Design the structural core of a robot's lower leg. The same piece goes into the left and the right leg, 100 a year. Datum: knee axis; x sideways, y back, z up.

- Knee cheeks lie on its faces at x = ±20, each held by M6 screws at y −28 and 2, z −71 and −102.
- Two ankle drives, 70 mm across. One has its axis at y −5, z −190 and its output toward +x; the other at y −20, z −270, toward −x. Their fronts lie at x = ±14, with six M3 threads on a 63 mm circle, a 3 mm pin on that circle straight below the axis, and a 56 mm bearing ring 1.5 mm proud. Cranks turn beyond x = ±21. Peak torque: 69 N·m each.
- Ankle axis at z = −390: a joint block 25.8 mm wide turns on a 10 mm pin, in bushes 12 mm outside with 1 mm flanges. Load: 5 kN along the leg.
- Covers screw on in front and behind, with M3. The front one's screws come from both sides into the faces at x = ±20, at y −33, z −122 and at y −17, z −316. The rear one's come from behind at x = 0 and meet the piece at y 11, z −96 and at y 12, z −320.

The cheeks fix the thickness at 40 mm. Each drive goes in from the side opposite its output, into a 71 mm bore that stops at a 6 mm plate, which clamps the bearing ring. The bores come from opposite faces, and 10 mm of metal stays between them. A wall of 4.5 mm runs round each.

Below, the plate becomes a fork with a 28 mm gap, which takes the joint block and the two bush flanges. Each tine is 6 mm thick with an eye 24 mm wide. Beside the 12 mm holes 2 × 12 × 6 = 144 mm² remain, so 5 kN gives 35 MPa.

Under the knee, pockets from both sides leave an 8 mm web. There is also a 20 mm hole between the cheek screws.

At 100 a year I mill it from 7075 plate on both sides and cut the fork from the back. The drives' dowel holes are drilled and then reamed to 3.02 mm in a jig, and the piece is anodised black. These holes are plugged in the bath: the layer would narrow them by 0.01 to 0.02 mm, which is all the play that the pins have.

CAD program (FreeCAD, mm):

```python
"""Shank frame."""

import math
import FreeCAD as App
import Part
from FreeCAD import Vector

SHANK = 390
CLEARANCE = {2: 2.4, 2.5: 2.9, 3: 3.4, 4: 4.5, 5: 5.5, 6: 6.6, 8: 9}
COUNTERBORE = {2.5: 5, 3: 6, 4: 7.5, 5: 9, 6: 10.5}
TAPPED = {3: 7, 4: 10.5, 5: 13, 6: 14}  # depth of blind threads
SINK = 0.2  # of a head under the face
LEAD_IN = 0.5
PRESS = 0.02

# The small module
MODULE_D = 70
BEARING = (40, 56, 8)  # crossed rollers: bore, outside, width
PROUD = 1.5  # the bearing stands out of the housing and centres the link that carries the module
PLATE = 6  # thickness of that link
MOUNT = (3, 63)  # screw and dowel, bolt circle
THROAT = (BEARING[0] + BEARING[1]) / 2 + 2  # what bears on the outer ring

SHANK_HALF = 20
KNEE_SCREWS = [(y, z) for y in (-28, 2) for z in (-71, -102)]
ANKLE_MOTORS = {"upper": (1, -5, -190), "lower": (-1, -20, -270)}  # side that it looks to, y, z
YOKE_GAP = 28
CROSS_PIN = 10
BACK = (0, 1, 0)
FIXINGS = {
    "shin front": [((s * SHANK_HALF, y, z), (s, 0, 0)) for s in (1, -1) for y, z in ((-33, -122), (-17, -316))],
    "shin back": [((0, 11, -96), BACK), ((0, 12, -320), BACK)],
}


def polar(r, angle):
    return r * math.cos(math.radians(angle)), r * math.sin(math.radians(angle))


def circle_of(d, count=6, start=30):
    return [polar(d / 2, start + k * 360 / count) for k in range(count)]


def band(circles, x):
    """A face at x inside a band laid anticlockwise round circles (y, z, radius); a negative radius bends it inward."""
    lines, edges = [], []
    for (u, v, r), (p, q, s) in zip(circles, circles[1:] + circles[:1]):
        out = math.degrees(math.atan2(q - v, p - u) - math.acos((r - s) / math.hypot(p - u, q - v)))
        lines.append((out, Vector(x, u, v) + Vector(0, *polar(r, out)), Vector(x, p, q) + Vector(0, *polar(s, out))))
    for (u, v, r), before, after in zip(circles, lines[-1:] + lines, lines):
        turn = (after[0] - before[0]) % 360 - 360 * (r < 0)
        middle = Vector(x, u, v) + Vector(0, *polar(r, before[0] + turn / 2))
        edges.append(Part.Arc(before[2], middle, after[1]).toShape())
        edges.append(Part.LineSegment(after[1], after[2]).toShape())
    return Part.Face(Part.Wire(edges))


def rounded_box(low, high, axis, radius):
    """A box between two corners, with its edges along axis rounded."""
    size = high - low
    box = Part.makeBox(size.x, size.y, size.z, low)
    edges = [e for e in box.Edges if abs(e.tangentAt(e.FirstParameter).dot(axis)) > 0.99]
    return box.makeFillet(radius, edges)


def hole(at, way, d, depth):
    """A cylinder that goes down from a face at that point; way is the face's normal."""
    return Part.makeCylinder(d / 2, depth, at, way * -1)


def carry_module(side, y, z):
    """In the link that carries a module. A foil picked at assembly makes it press the bearing's outer ring by 0.05; the foil is left out."""
    screw, circle = MOUNT
    way = Vector(side, 0, 0)
    front = Vector(side * (SHANK_HALF - PLATE), y, z)
    outside = Vector(side * SHANK_HALF, y, z)
    # A bore with its lead-in
    cuts = [
        Part.makeCone(BEARING[1] / 2 + LEAD_IN, BEARING[1] / 2, LEAD_IN, front, way),
        Part.makeCylinder(BEARING[1] / 2, PROUD - LEAD_IN, front + way * LEAD_IN, way),
        hole(outside, way, THROAT, PLATE),
    ]
    for u, v in circle_of(circle):
        at = outside + Vector(0, side * v, -u)
        cuts.append(hole(at, way, CLEARANCE[screw], PLATE))
        cuts.append(hole(at, way, COUNTERBORE[screw], screw + SINK))
    cuts.append(hole(outside + Vector(0, 0, -circle / 2), way, screw + PRESS, PLATE))
    return cuts


def shell_threads(*names):
    """M3 holes in a link for the screws of those shells."""
    return [hole(Vector(*at), Vector(*way), 3, TAPPED[3]) for name in names for at, way in FIXINGS[name]]


upper, lower = ((y, z, 40) for _, y, z in ANKLE_MOTORS.values())
outline = band([(-32, -68, 6), upper, (-62, -215, -20), lower, (-42, -340, -30), (0, -SHANK, 12), (52, -314, -40), lower, upper, (41, -128, -30), (5, -68, 6)], -SHANK_HALF)
frame = outline.extrude(Vector(2 * SHANK_HALF, 0, 0))

cuts = []
for side, y, z in ANKLE_MOTORS.values():
    cuts.append(Part.makeCylinder((MODULE_D + 1) / 2, 2 * SHANK_HALF - PLATE, Vector(-side * SHANK_HALF, y, z), Vector(side, 0, 0)))
    cuts += carry_module(side, y, z)
for side in (1, -1):
    cuts += [hole(Vector(side * SHANK_HALF, y, z), Vector(side, 0, 0), 6, TAPPED[6]) for y, z in KNEE_SCREWS]
    x0, x1 = sorted((side * 4, side * SHANK_HALF))
    cuts.append(rounded_box(Vector(x0, -26, -143), Vector(x1, 3, -114), Vector(1, 0, 0), 7))  # I section
for d, y, z in ((20, -13, -86.5), (CROSS_PIN + 2, 0, -SHANK)):
    cuts.append(Part.makeCylinder(d / 2, 2 * SHANK_HALF, Vector(-SHANK_HALF, y, z), Vector(1, 0, 0)))
cuts.append(rounded_box(Vector(-YOKE_GAP / 2, -30, -SHANK - 30), Vector(YOKE_GAP / 2, 30, 38 - SHANK), Vector(0, 1, 0), 7))
cuts += shell_threads("shin front", "shin back")

for tool in cuts:
    frame = frame.cut(tool)

result = frame.removeSplitter()
Part.show(result)
```
